Please design the left arm that keeps a ball in front of a toy robot as it drives and turns. A mirrored arm works on the right. The ball is 35 mm over its corners, weighs 4 g and must be free to leave straight ahead.

Datum: x = 0 on the robot's centre plane, y to its back, z = 0 on the floor of the pocket that holds the arm. This plane is 9.7 mm above the ground at y = 22 and dips 1.1° to the front.

The pocket is open outward from x = 25.1 to 30.3, 12.8 mm long from y = 20, and 2.8 mm high. Below it are two bosses with faces at x = 30.6 and 1.6 mm holes at y 21.1 and 29.7, z about −4.2. Above it is a ledge with its underside at z about 2.9. Its curved edge reaches out to x = 32.5 at y = 23 and falls back to x = 30 at y = 12 and x = 30.4 at y = 33.

The robot's foot swings forward inside x = 29.8. Stay within x = 57 and y = −75. The 140 g robot may hit walls at 0.5 m/s. Yearly need: 200,000.

A flat blade 2.8 mm thick runs forward outside the foot and hooks inward ahead of the ball. The tip ends 27.6 mm from the centre plane. With the mirrored arm that leaves 55 mm, or 10 mm on each side of a ball that leaves straight ahead. A ball that drifts sideways lies behind the hook.

ABS suits the wall hits, whose energy is ½ × 0.14 × 0.5² = 0.018 J; the arm still needs a crash test. It is injection moulded and parted on its flat underside. The two screw holes run across the draw, so a slide forms them from outside.

A tongue fills the pocket and carries bending up and down. Under the root, a plate about 2 mm thick takes two 2 mm screws into the bosses, so the arm can't pull out. A skirt along the inner edge deepens to the rear and stiffens the arm back to the screws.

The model, in CadQuery:

```python
"""Floor arm left."""

import math
import cadquery as cq

DRAFT = 0.8  # degrees
PIN_DRAFT = 0.6  # degrees, on bosses and in wells
CLEAR_D = 2.2
BLADE_AT, BLADE_TILT, BLADE_T = (0, 22, 9.7), 1.1, 2.8
BLADE = [(38.2, 31.5, 2), (50.3, -24.8, 4), (49.4, -56.7, 2), (39.6, -62.8, 6), (36, -67, 2), (27.1, -62.9, 2), (30.5, -53.6, 2), (42.2, -53, 6.5), (42.7, -33, 12),
         (31.5, -11.5, 2), (31.2, 13, 3), (34, 23.5, 20), (30.6, 33.8, 1.8)]
TONGUE_X, TONGUE_Y, TONGUE_T = 25.3, (20, 32.8), BLADE_T
BLADE_SCREWS, BLADE_LUG_X, BLADE_LUG_T = [(21.2, 5.6), (29.8, 5.6)], 30.6, 2

BLADE_PLACE = cq.Location(BLADE_AT) * cq.Location((0, 0, 0), (1, 0, 0), BLADE_TILT) * cq.Location((0, -BLADE_AT[1], 0))


def outline(z, points, inset=0):
    """A closed line at height z through corners (x, y, radius), drawn inset from them."""
    spots = [cq.Vector(p[0], p[1]) for p in points]
    hand = math.copysign(1, sum(a.cross(b).z for a, b in zip(spots, spots[1:] + spots[:1])))
    bends = []
    for k, p in enumerate(spots):
        a, b = (p - spots[k - 1]).normalized(), (spots[(k + 1) % len(spots)] - p).normalized()
        q = p + cq.Vector(-a.y - b.y, a.x + b.x) * (hand * inset / (1 + a.dot(b)))
        r = max(points[k][2] - math.copysign(1, a.cross(b).z * hand) * inset, 0.25) if len(points[k]) > 2 else 0
        half = math.acos(min(a.dot(b), 1)) / 2
        bends.append([q - a * (r * math.tan(half)), q + (b - a).normalized() * (r / math.cos(half) - r), q + b * (r * math.tan(half))] if r else [q])
    path = cq.Workplane("XY", origin=(0, 0, z)).moveTo(bends[0][0].x, bends[0][0].y)
    for k, corner in enumerate(bends):
        if k > 0:
            path = path.lineTo(corner[0].x, corner[0].y)
        if len(corner) > 1:
            path = path.threePointArc(corner[1], corner[2])
    return path.close().val()


def rect(u0, u1, v0, v1, *radius):
    return [(u0, v0, *radius), (u1, v0, *radius), (u1, v1, *radius), (u0, v1, *radius)]


def lofted(rows):
    """A solid through rows of (height, outline, inset)."""
    return cq.Workplane(obj=cq.Solid.makeLoft([outline(*row) for row in rows], True))


def rise(length, angle=DRAFT):
    return abs(length) * math.tan(math.radians(angle))


def pad(points, start, end, inset=0, draft=DRAFT):
    """An outline extruded from start to end, narrowing by the draft."""
    return lofted([(start, points, inset), (end, points, inset + rise(end - start, draft))])


BLADE_HOLES = [(BLADE_PLACE.inverse * cq.Location((0, *at))).toTuple()[0][1:] for at in BLADE_SCREWS]


def blade_lug():
    """The plate under a floor arm's root, which its two screws draw to the bosses."""
    return pad(rect(BLADE_LUG_X - 0.05, BLADE_LUG_X + BLADE_LUG_T + 0.05, BLADE_SCREWS[0][0] - 3, TONGUE_Y[1] - 0.1), 0.5, -7, draft=PIN_DRAFT)


def make_floor_arm_left():
    """Lies flat on z = 0; it is fitted tilted a little, nose down."""
    bevel = [(p[0] - 1.5 * (p[0] > 45 or k == 0), *p[1:]) for k, p in enumerate(BLADE)]
    arm = lofted([(0, BLADE, 0), (BLADE_T - 1.2, BLADE, 0.05), (BLADE_T, bevel, 1)])

    # it ribs the arm back to its screws
    skirt = [(44, -36), (42.7, -33), (31.55, -11.5, 2), (31.3, 9), (30.9, 18.9), (32.5, 18.9), (32.9, 9), (33.15, -11.2, 0.8), (44, -32.3)]
    side = (
        cq.Workplane("YZ", origin=(20, 0, 0))
        .polyline([(-33, 1), (-33, -0.6), (-13, -3), (9, -3.8), (25, -5.4), (25, 1)])
        .close()
        .extrude(22.3)
    )
    arm = arm.union(pad(skirt, 0.5, -6, 0.05).intersect(side))

    # bead round the root
    bead = [(31.4, 12), (34.15, 23.5, 20), (30.9, 33), (33, 33), (36.2, 23.5, 22), (33.2, 11)]
    arm = arm.union(pad(bead, 0, BLADE_T + 0.7, draft=3))

    arm = (
        arm.union(pad(rect(TONGUE_X, 33.5, *TONGUE_Y, 0.8), 0, TONGUE_T, draft=0))
        .union(pad(rect(BLADE_LUG_X, 35, 9.5, TONGUE_Y[1] - 3), 0, BLADE_T - 0.2))
        .union(blade_lug())
    )
    for y, z in BLADE_HOLES:
        hole = cq.Solid.makeCone(CLEAR_D / 2 + rise(3, PIN_DRAFT), CLEAR_D / 2, 3, cq.Vector(33, y, z), cq.Vector(-1, 0, 0))
        arm = arm.cut(cq.Workplane(obj=hole))
    return arm


result = make_floor_arm_left()
```
